One side of a generator's power unit rests on this rail, which ties engine and alternator together above two rubber mounts. Take the left mount's bolt as datum, at the mount's top face. The second mount is 500 mm to the right; both take M8 bolts from above. The alternator's flat end face stands 27 mm behind the datum, with M8 bolts 20 and 150 mm to the right, 31 mm up. The engine's feet rest 55 mm up, on M10 bolts 225 and 445 mm to the right and 4 mm behind the datum. The alternator's bearing nose sticks out forwards, its underside 61 mm up. In 3 g road shocks a mount pushes up with as much as 1,400 N. The place is oily and warm. 1,500 a year.

Three faces at two heights and one upright plane suggest a channel on its side: a bottom flange on the mounts, a web against the alternator and a top flange under the engine's feet. I fold it from 4 mm S235, 55 mm high with 45 mm flanges and 550 mm long. Its top passes 6 mm under the bearing nose.

The weakest place is the bottom flange beside a mount. The bolt is 19 mm from the bend, so 1,400 N gives 27 N·m. Over about 60 mm of flange that is 170 MPa, below the steel's 235 MPa. As a beam over 500 mm the channel sees much less.

The top flange stops short at both ends, and the web slopes down there, so a spanner reaches the heads of the mount bolts. Laser cutting puts every hole in the flat blank before folding. The rail is powder coated.

The model, in FreeCAD:

```python
"""Front rail.

x runs to the right, with the left mount's bolt at x = 365; y runs up from the mounts' top faces;
z runs forwards from the web's front face, with the mount bolts at z = 23.
The constants down to TIE_R are in the generator's axes, with y to the rear and z up.
"""

import math
import FreeCAD as App
import Part
from FreeCAD import Vector

T_BASE, T_RAIL = 2.5, 4  # sheet gauges, bent at a radius of one thickness
FLOOR = 12.5
DECK = FLOOR + T_BASE
CROSS_X = (365, 865)
CROSS_H = 24
BEAM_Z = DECK + CROSS_H  # the height on which the mounts stand
MOUNT_H = 32
RAIL_Y, RAIL_W, RAIL_H = (185, 435), 45, 55  # the faces of both rails' webs against the alternator
RAIL_Z = BEAM_Z + MOUNT_H
MOUNT_Y = (RAIL_Y[0] - 27, RAIL_Y[1] + 27)
CRANK = (700, 140, RAIL_Z + RAIL_H + 69)  # on the engine's flywheel end
ROTOR = (450, RAIL_Y[0], RAIL_Z + 96)
FEET = [(x, y) for y in (22, 318) for x in (-110, 110)]
TIE_R = 92

web_y = RAIL_Y[0] - T_RAIL  # the web's front face, z = 0 in the part
tie = TIE_R * math.cos(math.radians(45))
RAIL_BOLTS = [(x, web_y - MOUNT_Y[0]) for x in CROSS_X]
FOOT_BOLTS = [(CRANK[0] + x, web_y - CRANK[1] - y) for x, y in FEET[:2]]
RAIL_TIES = [(ROTOR[0] + x, ROTOR[2] - RAIL_Z - tie) for x in (tie, -tie)]

x0, x1 = CROSS_X[0] - 25, CROSS_X[1] + 25
corners = [(x0, 0), (x1, 0), (x1, 14), (x1 - 50, RAIL_H - 8), (x1 - 50, RAIL_H), (x0 + 35, RAIL_H), (x0 + 35, RAIL_H - 8), (x0, 14)]


def bend_edges(box):
    """The two long edges at the back of a box."""
    return [e for e in box.Edges if e.BoundBox.XLength > 100 and e.CenterOfMass.z < box.CenterOfMass.z]


# The bent channel, web at the back and flanges forwards
channel = Part.makeBox(x1 - x0, RAIL_H, RAIL_W, Vector(x0, 0, -T_RAIL))
channel = channel.makeFillet(2 * T_RAIL, bend_edges(channel))
inside = Part.makeBox(x1 - x0 + 2, RAIL_H - 2 * T_RAIL, RAIL_W, Vector(x0 - 1, T_RAIL, 0))
inside = inside.makeFillet(T_RAIL, bend_edges(inside))

# The web's outline trims the ends
points = [Vector(x, y, -T_RAIL - 1) for x, y in corners]
outline = Part.Face(Part.makePolygon(points + points[:1])).extrude(Vector(0, 0, RAIL_W + 2))

# Holes in the lower flange, the upper flange and the web
mount_holes = [
    Part.makeCylinder(9 / 2, T_RAIL + 1, Vector(x, T_RAIL + 0.5, z), Vector(0, -1, 0))
    for x, z in RAIL_BOLTS
]
foot_holes = [
    Part.makeCylinder(11 / 2, T_RAIL + 1, Vector(x, RAIL_H + 0.5, z), Vector(0, -1, 0))
    for x, z in FOOT_BOLTS
]
tie_holes = [
    Part.makeCylinder(9 / 2, T_RAIL + 1, Vector(x, y, 0.5), Vector(0, 0, -1))
    for x, y in RAIL_TIES
]

result = channel.cut(inside).common(outline).cut(mount_holes + foot_holes + tie_holes)
Part.show(result)
```
